Face half of a robot's head, 12 a year, white. It nods 20° each way about a sideways axis, which is the datum (x sideways, y rearward, z up).

- Rear half: meets it at y 0; only its two lower screw posts reach on to y −5. The joint is 208 mm wide; z −49 to 115 in the middle, −27 to 66 at the cheeks.
- Carrier: a bar 146 mm long at z 28, its front face at y −5. Screws of 3.5 mm come from behind at x ±66, z 28 and −25.
- Visor: a bent dark pane, 120 mm wide and 2 mm thick, from y −6 on the crown, over the brow and down to z −29. It must lie flush.
- A camera behind it, centred at z 28, ends at y −54.
- Neck: 78 mm in diameter up to z −46, narrowing below z −55 to 52 mm at z −86.

A guest may knock the head sideways with 100 N.

Twelve heads a year, with screw posts inside and a stepped recess outside, point to printing: PA12 powder, filled and painted, its seats masked. The wall is 3.5 mm, thinning to 2.8 mm at the edges where the brow turns into the sides.

The visor's recess is 2 mm deep, so the pane lies flush, and 120.6 mm wide for fit. Inside it the wall is cut right through except for a 7 mm ledge, to which the pane is bonded; the camera then sees through the pane alone. The front face is at y −78, which leaves the camera over 20 mm.

Four 12 mm posts end at y −5, two of them on the bar and two on the rear half's posts. They take the screws in 2.8 mm holes, 16 mm deep, so none shows in the face. A knock from the front passes straight to the bar. One from the side bends the posts, which stand 70 mm long: if the upper two take it alone, 50 N each makes 3.5 N m and 21 MPa, under half of the 45 MPa or so that printed PA12 bears. The 3.5 mm wall at their feet does not: the same moment bends it to 6 × 3500 / (2π × 6 × 3.5²) = 45 MPa, and to more beside the visor's thin ledge, so the face as drawn may crack there. Each upper post must get a 3 mm rib out to the side wall, running from the front wall back to y −10. Some 50 mm deep, it takes the moment at about 3 MPa.

The opening below is 86 mm wide and runs 58 mm forward. At a full nod its edge swings down beside the tapering neck, with about 3 mm to spare.

The model, in CadQuery:

```python
"""Head front."""

import cadquery as cq

PILOT = {2.9: 2.3, 3.5: 2.8, 4.2: 3.3}
HEAD = [  # half width, front, rear, bottom, top, then the radii at chin, brow, crown and nape
    (72, -78, 82, -49, 115, 18, 62, 55, 30),
    (96, -50, 66, -41, 84, 14, 46, 42, 24),
    (104, -32, 52, -27, 66, 12, 32, 30, 18),
]
HEAD_WALL, NECK_OPENING = 3.5, (86, 116)
VISOR_T, VISOR_WIDTH, VISOR_BOTTOM, VISOR_END, VISOR_LEDGE = 2, 120, -29, -6, 7
HEAD_SCREWS = [(x, z) for z in (28, -25) for x in (66, -66)]
HEAD_BRACKET_BAR = (146, 10, 12)


def head_section(x, row, inset=0):
    """The head's outline at x, inset all round."""
    _, y0, y1, z0, z1, *radii = row
    y0, y1, z0, z1 = y0 + inset, y1 - inset, z0 + inset, z1 - inset
    chin, brow, crown, nape = [r - inset for r in radii]
    return (
        cq.Workplane("YZ", origin=(x, 0, 0))
        .moveTo(y0 + chin, z0)
        .lineTo(y1 - nape, z0)
        .tangentArcPoint((y1, z0 + nape), relative=False)
        .lineTo(y1, z1 - crown)
        .tangentArcPoint((y1 - crown, z1), relative=False)
        .lineTo(y0 + brow, z1)
        .tangentArcPoint((y0, z1 - brow), relative=False)
        .lineTo(y0, z0 + chin)
        .tangentArcPoint((y0 + chin, z0), relative=False)
        .close()
        .val()
    )


def head_body(inset):
    rows = list(zip(HEAD, (0.3, 0.6, 1)))
    sections = [
        head_section(s * (row[0] - inset * share), row, inset * (1.15 - share / 2))
        for s, ordered in ((-1, rows[::-1]), (1, rows))
        for row, share in ordered
    ]
    return cq.Workplane(obj=cq.Solid.makeLoft(sections, True))


def visor_cut(margin, depth, width):
    """A bent slab along the head's outline, from 1 outside it; margin lengthens it at both ends."""
    _, y0, _, _, z1, _, brow, _, _ = HEAD[0]
    end, bottom = VISOR_END + margin, VISOR_BOTTOM - margin
    y_out, z_out = y0 - 1, z1 + 1
    return (
        cq.Workplane("YZ")
        .moveTo(end, z_out)
        .lineTo(y0 + brow, z_out)
        .tangentArcPoint((y_out, z1 - brow), relative=False)
        .lineTo(y_out, bottom)
        .lineTo(y_out + depth, bottom)
        .lineTo(y_out + depth, z1 - brow)
        .tangentArcPoint((y0 + brow, z_out - depth), relative=False)
        .lineTo(end, z_out - depth)
        .close()
        .extrude(width / 2, both=True)
    )


bar = HEAD_BRACKET_BAR[1] / 2
screws = cq.Workplane("XZ", origin=(0, -bar, 0)).pushPoints(HEAD_SCREWS)
posts = screws.circle(12 / 2).extrude(100).intersect(head_body(VISOR_T + 0.5))

front_half = cq.Workplane("XY").box(300, 100, 300).translate((0, -0.15 - 50, 0))
neck = (
    cq.Workplane("XY", origin=(0, 0, HEAD[0][3] - 1))
    .box(*NECK_OPENING, 14, centered=(True, True, False))
    .edges("|Z")
    .fillet(30)
)
pilots = (
    cq.Workplane("XZ", origin=(0, -bar, 0))
    .pushPoints(HEAD_SCREWS)
    .circle(PILOT[3.5] / 2)
    .extrude(16)
)

result = (
    head_body(0)
    .cut(head_body(HEAD_WALL))
    .intersect(front_half)
    .union(posts)
    .cut(neck)
    .cut(visor_cut(0.3, VISOR_T + 1, VISOR_WIDTH + 0.6))
    .cut(visor_cut(-VISOR_LEDGE, 10, VISOR_WIDTH - 2 * VISOR_LEDGE))
    .cut(pilots)
)
```
